- Closes the lower part of a headstock's rear opening and carries its three sockets.
- Datum: the turning axis, seen on the housing's flat rear face.
- The opening is 160 mm wide here and ends 381 mm below the axis. The housing's underside is at 415 mm.
- M6 threads: 95 mm to each side, at 300 and 380 mm below the axis.
- A separate cover closes the opening above; its lower edge is 279 mm below the axis.
- Sockets for motor, encoder and welding return have threaded necks of 25, 20 and 30 mm, 14 mm long. Their nuts are 31, 26 and 36 mm across flats and 5 mm thick.
- Plugs are pulled with up to 100 N. Spatter and dust outside.
- 80 a year.

Three sockets side by side fit the 160 mm opening, so they share one row 340 mm below the axis, midway between the screws. Their centres lie at −50, −5 and +45 mm. That leaves about 12 and 14 mm between the corners of neighbouring nuts, and all the nuts stay inside the opening.

The plate is 220 × 117 mm, cut by laser from 3 mm DC01. It overlaps the opening by 30 mm at each side and 17 mm below, and stops 2 mm short of the upper cover. The cover can then come off while the wired sockets stay in place. But with nothing behind it, this 2 mm gap would be open to the inside over the opening's whole 160 mm, and let spatter and dust in. So a strip of 1.5 mm DC01, 156 × 26 mm, is spot-welded to the plate's inner face along the upper edge. It laps the plate by 16 mm, which gives the welds room, and stands up 10 mm: 2 mm across the gap and 8 mm behind the cover. It has 2 mm of play to each side of the cast opening, so 2 × 2 mm of the gap stays open at each end. The plate goes on before the cover and comes off after it.

With 3 mm of sheet and a 5 mm nut, 6 mm of each neck is left over. The socket holes are 0.4 mm over the necks, and the four screw holes are 6.6 mm. The sheet stays flat, since screws near its corners hold it against the pull of a plug.

The model, in CadQuery:

```python
"""Socket plate. The origin lies on the turning axis, with y up; z = 0 is the outer face, and the face at z = 3 lies on the housing. Seen from outside, x runs to the left."""

import cadquery as cq

CLEAR = {3: 3.4, 4: 4.5, 5: 5.5, 6: 6.6, 8: 9, 10: 11, 12: 13.5, 16: 18}  # ISO 273

HEAD_SPLIT, HEAD_COVER_T = -280, 3  # rear cover above, socket plate below
HEAD_SOCKETS = {"Motor socket": (-50, -340), "Encoder socket": (-5, -340), "Return socket": (45, -340)}
SOCKET_SIZES = {"Motor socket": (25, 30), "Encoder socket": (20, 24), "Return socket": (30, 22)}  # neck, height outside
PLATE_TOP = HEAD_SPLIT - 1
SEAM_STRIP_W, SEAM_STRIP_LAP, SEAM_STRIP_RISE, SEAM_STRIP_T = 156, 16, 10, 1.5  # spot-welded inside; shuts the gap under the rear cover

socket_plate = (
    cq.Workplane("XY", origin=(0, -398, 0))
    .box(220, PLATE_TOP + 398, HEAD_COVER_T, centered=(True, False, False))
    .edges("|Z")
    .fillet(6)
)

screw_holes = (
    cq.Workplane("XY", origin=(0, -340, 0))
    .rarray(190, 80, 2, 2)
    .circle(CLEAR[6] / 2)
    .extrude(HEAD_COVER_T)
)
socket_plate = socket_plate.cut(screw_holes)

for name, place in HEAD_SOCKETS.items():
    socket_hole = cq.Workplane("XY").center(*place).circle((SOCKET_SIZES[name][0] + 0.4) / 2).extrude(HEAD_COVER_T)
    socket_plate = socket_plate.cut(socket_hole)

seam_strip = cq.Workplane("XY", origin=(0, PLATE_TOP - SEAM_STRIP_LAP, HEAD_COVER_T)).box(
    SEAM_STRIP_W, SEAM_STRIP_LAP + SEAM_STRIP_RISE, SEAM_STRIP_T, centered=(True, False, False)
)

result = socket_plate.union(seam_strip)
```
